An action camera is mounted on a drone's leg and must be aimed by hand about two level, parallel pivots. You are designing the piece between them.

- The holder on the leg has three fingers, each 3 mm thick with 3.3 mm gaps. It has its own nut.
- The camera has two fingers of the same thickness and gap, and no nut.
- All these fingers are rounded to 7.5 mm about their pivot. M5 thumb screws clamp both joints.

The camera weighs 160 g, and its centre lies 45 mm beyond its pivot. In a 3 g landing it pulls with 5 N. Each joint should swing through at least 130 degrees. The screws must be tightened with one hand, outdoors and in gloves. We need 60 a year.

Fingers at both ends and a pocket for a nut would take several set-ups to machine. At 60 a year I print the link in PA12 powder, without tooling.

One end has two fingers for the holder's three. The other has three for the camera's two. All are 3 mm thick with 3.3 mm gaps, which leaves 0.15 mm on each side until the screw closes them. Their holes are 5.2 mm.

The pivots are 26 mm apart. Between them stands a block of 15 x 15.6 mm, 9 mm high. It ends 8.5 mm from each pivot, so the mating fingers turn past it with 1 mm to spare.

On the camera's side, a boss of 13.5 mm holds an M5 nut in a hexagon 8.2 mm wide and 4.5 mm deep. The nut cannot turn, so one hand tightens the screw. The landing moment is small: 5 N x 71 mm = 0.36 N m.

The model, in build123d:

```python
"""Camera link."""

import math
from build123d import *

LEAD_IN = 0.5
LINK_LENGTH = 26
FINGER_T = 3
FINGER_SLOT = 3.3
FINGER_R = 7.5
FORK_HALF = 1.5 * FINGER_T + FINGER_SLOT
NUT_TRAP = (13.5, 8.2, 4.5)  # boss, hexagon and depth round each M5 nut
ADD, CUT = Mode.ADD, Mode.SUBTRACT


def polar(r, angle, across=0):
    c, s = math.cos(math.radians(angle)), math.sin(math.radians(angle))
    return r * c - across * s, r * s + across * c


def circle_of(d, count, start=0):
    return [polar(d / 2, start + 360 * k / count) for k in range(count)]


def block(xs, ys, zs, mode=ADD):
    spans = [sorted(s) for s in (xs, ys, zs)]
    with Locations(tuple(a for a, _ in spans)):
        Box(*(b - a for a, b in spans), align=Align.MIN, mode=mode)


def both(half):
    return -half, half


def polygon(points, plane=Plane.XY, corner=0):
    with BuildSketch(plane) as sketch:
        Polygon(*points, align=None)
        if corner:
            fillet(sketch.vertices(), corner)
    return sketch.sketch


def turned(outside, inside=None, mode=ADD):
    """Revolves (radius, z) points about Z; both lists rise in z."""
    inside = inside or [(0, outside[0][1]), (0, outside[-1][1])]
    revolve(polygon(outside + inside[::-1], Plane.XZ), Axis.Z, mode=mode)


def barrel(d, z0, z1, edge=LEAD_IN):
    return [(d / 2 - edge, z0), (d / 2, z0 + edge), (d / 2, z1 - edge), (d / 2 - edge, z1)]


def nut_trap(place):
    boss, flats, depth = NUT_TRAP
    with BuildPart() as trap:
        turned([(boss / 2, 0), *barrel(boss, 0, depth)[2:]])
        hexagon(flats, 0, depth, CUT)
    return place * trap.part


def fingers(count, x, z, root):
    """Fingers of the camera mount round the pivot (x, z), each growing from the point root."""
    length = math.dist((x, z), root)
    for k in range(count):
        place = Plane((x, (2 * k + 1 - count) * (FINGER_T + FINGER_SLOT) / 2, z), x_dir=(root[0] - x, 0, root[1] - z), z_dir=(0, 1, 0))
        extrude(finger(length, place), FINGER_T / 2, both=True)


def finger(length, plane):
    with BuildSketch(plane) as sketch:
        Circle(FINGER_R)
        Rectangle(length, 2 * FINGER_R, align=(Align.MIN, Align.CENTER))
        Circle(2.6, mode=CUT)
    return sketch.sketch


NUT_SIDE = Rot(90, 0, 0)
TILT_NUT = Pos(0, -FORK_HALF, LINK_LENGTH) * NUT_SIDE


def hexagon(across_flats, z0, z1, mode=ADD):
    extrude(polygon(circle_of(across_flats / math.cos(math.pi / 6), 6), Plane.XY.offset(z0)), z1 - z0, mode=mode)


with BuildPart() as piece:
    block(both(FINGER_R), both(FORK_HALF), (FINGER_R + 1, LINK_LENGTH - FINGER_R - 1))
    fingers(2, 0, 0, (0, LINK_LENGTH / 2))
    fingers(3, 0, LINK_LENGTH, (0, LINK_LENGTH / 2))
    add(nut_trap(TILT_NUT))

result = piece.part
```
